Some electric leads cross the open space under a vehicle's steel deck, and they'd chafe or sag if nothing held them. Design a small support for one lead.

With the deck's underside as datum, the lead's centre runs 54 mm below it, parallel to the deck. The lead is up to 7 mm thick and goes through a standard rubber grommet made for a 20 mm hole in 2 mm sheet. The deck is 2 mm mild steel, is turned over for welding and gets painted afterwards. For 60 mm below the lead there is nothing in the way.

The load is only the lead's weight and the vehicle's shaking, but it's damp down there and nobody will look at it for years. At three a vehicle, we need 150 a year.

The grommet settles the thickness: 2 mm sheet. Mild steel S235 in that thickness also welds to the deck without fuss and is painted along with it, so no fastener can shake loose.

The support is an angle with one fold. Its leg is 40 mm wide and hangs from the deck to 20 mm below the lead's centre. The 20 mm hole therefore has 10 mm of steel at its sides and below it, and the grommet's flange lies flat all round.

At the top the sheet is folded through 90 degrees, with an inner radius of 2 mm, into a toe. The toe is 40 mm wide and 24 mm deep over the bend. It lies flat against the deck, so the leg stands square by itself while it is tacked. The fold's outer face is 54 mm above the hole's centre, which sets the lead's height without measuring.

The two lower corners are rounded to 8 mm, for hands and for paint.

The part in CadQuery (millimetres):

```python
"""Lead hanger.

The origin is the hole's centre, on the face of the leg toward the toe; y points up, and the deck's underside lies at y = 54."""

import cadquery as cq

DECK_Z = 650
SKIN = 2
CORNER = 8  # on free corners of sheet
TUB_TOP = 490
GROMMET_HOLE = 20
MOUNT = (50, 50, 10, 28, 10)
RIB_Z = TUB_TOP + MOUNT[1]
LEAD_Z = (RIB_Z + DECK_Z - SKIN) / 2  # the lead's centre, 54 below the deck's underside

half, top = 20, DECK_Z - LEAD_Z - 3 * SKIN

hanger = (
    cq.Workplane("YZ")
    .moveTo(-half, -SKIN)
    .lineTo(top, -SKIN)
    .tangentArcPoint((top + 2 * SKIN, SKIN), relative=False)
    .lineTo(top + 2 * SKIN, SKIN + half)
    .lineTo(top + SKIN, SKIN + half)
    .lineTo(top + SKIN, SKIN)
    .tangentArcPoint((top, 0), relative=False)
    .lineTo(-half, 0)
    .close()
    .extrude(half, both=True)
    .edges("|Z")
    .edges("<Y")
    .fillet(CORNER)
    .faces("<Z")
    .workplane(origin=(0, 0, 0))
    .hole(GROMMET_HOLE)
)

result = hanger
```
